The solar panel of a toy rover needs a holder that a child can tilt by 35° either way and that then stays put. The hinge axis runs across the rover. Two knuckles, 6.4 mm apart about the centre plane, have holes 3.31 mm across that end 6.1 mm from that plane; they close round the holder from both sides during the build. The panel is 30 mm fore and aft, 35 mm wide and 2.6 mm thick, weighs 3.8 g and lies on 1 mm foam tape. Two 0.7 mm leads, soldered under it 3 mm each side of the centre plane, must not be pulled at the solder. They end at a motor 8 mm across, already wired, which has to pass through the holder. Sunny indoor use; 100,000 a year.

Holder and panel weigh about 7 g with their centre some 20.5 mm behind the hinge, so the joint must hold 1.4 mN m. Each hinge pin is 3.4 mm across, 0.09 mm tighter than its hole, and a 1 mm slit lets it spring. That should give about 10 mN m, which has to be tested.

The panel lies in a pocket 30.6 by 36 mm and 2.5 mm deep, over a 1.2 mm floor. A 12 mm square window lets the wired motor through. At its rear edge two notches narrow from 1.2 to 0.6 mm and jam the 0.7 mm leads, so a pull stops there.

The block between the knuckles is 6.2 mm wide, with ribs behind it that tie it to the floor. Skirts and side plates stiffen the side edges. The bar behind the panel is 3.7 by 3.7 mm; left solid beside walls of 1.2 mm, it would sink as it cools. A groove from below, 1.2 mm wide and 2.5 mm deep, cores it and leaves 1.2 to 1.3 mm in front, behind and on top. The hinge block would sink too: behind the slits it is 4.2 mm long, 4 mm high and 6.2 mm wide. It has a pocket from below, 1.8 mm long, 3.8 mm wide and 2.8 mm deep, which leaves 1.2 mm in front, at the sides and on top, and 1.2 to 1.7 mm behind. This softens the roots of the pins a little, so their grip has to be tested with the pocket in place. ABS gives the pins their spring, and the mould parts through them.

The model, in FreeCAD:

```python
"""Tray."""

import math
import FreeCAD as App
import Part
from FreeCAD import Vector

WALL = 1.2
DRAFT = 1
FINE_DRAFT = 0.6
END_PLAY = 0.1
LEAD = 0.3
SLIT = 1
KNUCKLE_OUT = (3.2, 13)
TRAY_PIN_D = 3.4
TRAY_PIN_OUT = 6
TRAY_FRONT, TRAY_LENGTH, TRAY_WIDTH, TRAY_TOP, TRAY_FLOOR, TRAY_BOTTOM = 3.9, 35.5, 39, 4.7, 2.2, -0.9
TRAY_SKIRT = [(3.9, 0), (4, -1.8), (6.2, -5), (9, -4.8), (10.4, 0)]
TRAY_PLATE = [(6.2, 0), (10.3, -5.8), (30, -4.5), (32.2, 0), (31, 3.2), (6.3, 2.7)]
TRAY_BLOCK, TRAY_WINDOW, SOLDER_PAD = 4, 12, (3, 3)
PANEL = (30, 35, 2.6)


def tan(angle):
    return math.tan(math.radians(angle))


PANEL_X = TRAY_FRONT + WALL + PANEL[0] / 2 + LEAD


def outline(points, radius=0):
    """A closed wire through the points, with rounded corners if there is a radius."""
    if not radius:
        return Part.makePolygon(points + points[:1])
    corners = []
    for before, point, after in zip(points[-1:] + points[:-1], points, points[1:] + points[:1]):
        u, v = (before - point).normalize(), (after - point).normalize()
        angle = u.getAngle(v) / 2
        reach = radius / math.tan(angle)
        middle = (u + v).normalize() * (radius / math.sin(angle) - radius)
        corners.append((point + u * reach, point + middle, point + v * reach))
    edges = []
    for corner, following in zip(corners, corners[1:] + corners[:1]):
        edges.append(Part.Arc(*corner).toShape())
        edges.append(Part.LineSegment(corner[2], following[0]).toShape())
    return Part.Wire(edges)


def rectangle(x0, x1, y0, y1, z, radius=0, inset=0):
    """A rectangle at height z, moved inwards by the inset."""
    y0, y1 = sorted((y0, y1))
    x0, x1, y0, y1 = x0 + inset, x1 - inset, y0 + inset, y1 - inset
    points = [Vector(x0, y0, z), Vector(x1, y0, z), Vector(x1, y1, z), Vector(x0, y1, z)]
    return outline(points, radius - inset if radius else 0)


def pad(x0, x1, y0, y1, start, end, draft=0, radius=0):
    """Extrudes a rectangle from start to end, narrowing by the draft."""
    base = rectangle(x0, x1, y0, y1, start, radius)
    if not draft:
        return Part.Face(base).extrude(Vector(0, 0, end - start))
    tip = rectangle(x0, x1, y0, y1, end, radius, abs(end - start) * tan(draft))
    return Part.makeLoft([base, tip], True, True)


def slab(profile, x0, x1, y0, y1, radius=0):
    """A plate with this side view and plan, drafted above and below z = 0."""
    inset = 10 * tan(FINE_DRAFT)
    blank = Part.makeLoft([
        rectangle(x0, x1, y0, y1, -10, inset=inset),
        rectangle(x0, x1, y0, y1, 0),
        rectangle(x0, x1, y0, y1, 10, inset=inset),
    ], True, True)
    side = Part.Face(outline([Vector(x, -30, z) for x, z in profile], radius))
    return blank.common(side.extrude(Vector(0, 60, 0)))


half, rear = TRAY_WIDTH / 2, TRAY_FRONT + TRAY_LENGTH

# Drafted both ways from z = 0, with a 0.3 chamfer around the top
sections = [
    (TRAY_BOTTOM, -TRAY_BOTTOM * tan(DRAFT)),
    (0, 0),
    (TRAY_TOP - 0.3, (TRAY_TOP - 0.3) * tan(DRAFT)),
    (TRAY_TOP, TRAY_TOP * tan(DRAFT) + 0.3),
]
tray = Part.makeLoft([rectangle(TRAY_FRONT, rear, -half, half, z, 0.5, inset) for z, inset in sections], True, True)

tray = tray.cut(pad(TRAY_FRONT + WALL, rear - WALL, WALL - half, half - WALL, TRAY_BOTTOM, TRAY_FLOOR - WALL, DRAFT))
pocket_x, pocket_y = PANEL[0] / 2 + LEAD, (PANEL[1] + 1) / 2
tray = tray.cut(pad(PANEL_X - pocket_x, PANEL_X + pocket_x, -pocket_y, pocket_y, TRAY_FLOOR, TRAY_TOP))
window = TRAY_WINDOW / 2
tray = tray.cut(pad(PANEL_X - window, PANEL_X + window, -window, window, 0, TRAY_FLOOR, radius=2))
bar = PANEL_X + PANEL[0] / 2 + LEAD  # behind the panel, cored from below so that it doesn't sink
tray = tray.cut(pad(bar + WALL, bar + 2 * WALL, WALL + LEAD - half, half - WALL - LEAD, 0, TRAY_TOP - WALL, DRAFT))

for turn in (-1, 1):
    tray = tray.fuse(slab(TRAY_SKIRT, 0, rear, turn * (half - WALL + 0.05), turn * (half - 0.05)))
    tray = tray.fuse(slab(TRAY_PLATE, 0, rear, turn * (half - 0.3), turn * (half + 1.1), 1))
pins = Part.makeCylinder(TRAY_PIN_D / 2, 2 * TRAY_PIN_OUT, Vector(0, -TRAY_PIN_OUT, 0), Vector(0, 1, 0))
pins = pins.makeChamfer(LEAD, [e for e in pins.Edges if isinstance(e.Curve, Part.Circle)])

nose, cheek, back, edge = TRAY_BLOCK / 2, KNUCKLE_OUT[0] - END_PLAY, TRAY_FRONT + 0.8, PANEL_X + TRAY_WINDOW / 2
block = Part.Face(Part.Wire([
    Part.LineSegment(Vector(back, -cheek, -nose), Vector(back, -cheek, nose)).toShape(),
    Part.LineSegment(Vector(back, -cheek, nose), Vector(0, -cheek, nose)).toShape(),
    Part.Arc(Vector(0, -cheek, nose), Vector(-nose, -cheek, 0), Vector(0, -cheek, -nose)).toShape(),
    Part.LineSegment(Vector(0, -cheek, -nose), Vector(back, -cheek, -nose)).toShape(),
])).extrude(Vector(0, 2 * cheek, 0))
tray = tray.fuse(block.fuse(pins)).removeSplitter()
# The hinge block is cored from below too, behind its slits
tray = tray.cut(pad(SLIT / 2 + WALL, back - WALL, WALL - cheek, cheek - WALL, -nose, nose - WALL, DRAFT))

for turn in (-1, 1):  # ribs behind the hinge, slits that let its pins spring, and notches that jam the leads
    tray = tray.fuse(pad(back, edge - TRAY_WINDOW - 0.5, turn * (cheek - WALL), turn * cheek, -nose, TRAY_FLOOR - WALL))
    tray = tray.cut(pad(-SLIT / 2, SLIT / 2, turn * WALL / 2, turn * TRAY_PIN_OUT, -nose, nose))
    y = turn * SOLDER_PAD[1]
    notch = outline([
        Vector(edge - 0.5, y - 0.65, 0),
        Vector(edge + 3, y - 0.3, 0),
        Vector(edge + 3, y + 0.3, 0),
        Vector(edge - 0.5, y + 0.65, 0),
    ])
    tray = tray.cut(Part.Face(notch).extrude(Vector(0, 0, TRAY_FLOOR)))

result = tray.removeSplitter()
Part.show(result)
```
